An oil skimmer stands on the deck of our washer's tank: a gear motor turns a 300 mm disc under a hood. One piece should carry the motor and the oil trough, and close the hood's open rear.

Datum: the point on the deck below the shaft, in the plane of your front face. Seen from the front:

- The hood ends 1 mm ahead of that plane. It is 330 mm wide and 212 high, with its top corners cut off by 95 × 95.
- The 10 mm shaft is 46 mm up. The motor sits behind: 70 mm square, 100 long, 1.45 kg, 3 N m, with four M5 holes in a 56 mm square.
- The trough lies against the front, on M5 screws 108.5 mm left and 41.7 up, and 151.3 left and 37.2 up.
- M8 weld studs with 9 mm collars stand 110 mm to either side, 38 behind.

Warm, oily, alkaline vapour rises here. 150 a year.

One upright plate can do all three jobs, so this is an angle with a single bend: the plate closes the hood and the foot runs back under the motor.

The plate takes the hood's outline, 330 × 212 mm with 95 mm corners, so only the 1 mm joint is left between plate and hood. A 14 mm hole clears the shaft by 2 mm all round. The motor and trough holes are 5.5 mm for M5. The trough's two holes lie on a 6° slope, so they set its fall.

The foot is 60 mm deep. The motor's weight acts about 50 mm behind the front face, so the unit stands by itself while it is being fitted. The 10 mm holes pass over the studs' 9 mm collars, and the foot lies flat. The motor's torque loads the studs with only 3 / 0.22 = 14 N.

All holes are laser-cut with the outline in 3 mm stainless 304, which needs no paint in the wet vapour.

CAD program (CadQuery, mm):

```python
"""Skimmer bracket."""

import cadquery as cq

WALL = 3
BEND_R = 3
DECK_Z = 434
CLEAR = {4: 4.5, 5: 5.5, 6: 6.6, 8: 9, 10: 11, 12: 13.5}  # holes for screws, ISO 273
STUD_HOLE = 10
DISC_X, DISC_Y, DISC_Z = -270, 880, 480
SKIMMER_Y = 905
SKIMMER_BRACKET = (330, 212, 95, 60)  # width, height, chamfer, foot
SKIMMER_STUDS = [(DISC_X + side * 110, SKIMMER_Y + 38) for side in (-1, 1)]
SKIMMER_BOLTS = 56
TROUGH = (50, 24, 145, 10)  # width, height, length, slot
TROUGH_FROM = 95
TROUGH_DOWN = 18
TROUGH_SLOPE = 6
TROUGH_SCREWS, TROUGH_SCREW_H = (12, 55), 15

TROUGH_PLACE = cq.Location(
    (DISC_X - TROUGH_FROM, DISC_Y, DISC_Z - TROUGH_DOWN), (0, 0, 1), 180
) * cq.Location((0, 0, 0), (0, 1, 0), TROUGH_SLOPE)


def hood_line():
    """Over the disc, from the deck on the right round to the left."""
    half, height, corner = SKIMMER_BRACKET[0] / 2, *SKIMMER_BRACKET[1:3]
    return [(half, 0), (half, height - corner), (half - corner, height), (corner - half, height), (-half, height - corner), (-half, 0)]


def trough_screw(x):
    """A trough screw's x and z on the bracket."""
    place = TROUGH_PLACE * cq.Location((x, -TROUGH[0] / 2, TROUGH_SCREW_H))
    px, _, pz = place.toTuple()[0]
    return px - DISC_X, pz - DECK_Z


width, height, _, foot = SKIMMER_BRACKET
axis = DISC_Z - DECK_Z
bolt = SKIMMER_BOLTS / 2

# A plate beside the disc, with its foot toward +y
bracket = (
    cq.Workplane("YZ")
    .polyline([(0, height), (0, 0), (foot, 0), (foot, WALL), (WALL, WALL), (WALL, height)])
    .close()
    .extrude(width / 2, both=True)
    .edges(cq.selectors.NearestToPointSelector((0, 0, 0)))
    .fillet(BEND_R + WALL)
    .edges(cq.selectors.NearestToPointSelector((0, WALL, WALL)))
    .fillet(BEND_R)
    .intersect(cq.Workplane("XZ").polyline(hood_line()).close().extrude(-foot))
)

bracket = (
    bracket.copyWorkplane(cq.Workplane("XZ"))
    .pushPoints([(0, axis)])
    .hole(14)
    .pushPoints([(x, axis + z) for x in (-bolt, bolt) for z in (-bolt, bolt)])
    .hole(CLEAR[5])
    .pushPoints([trough_screw(x) for x in TROUGH_SCREWS])
    .hole(CLEAR[5])
    .copyWorkplane(cq.Workplane("XY", origin=(0, 0, WALL)))
    .pushPoints([(x - DISC_X, y - SKIMMER_Y) for x, y in SKIMMER_STUDS])
    .hole(STUD_HOLE)
)

result = bracket
```
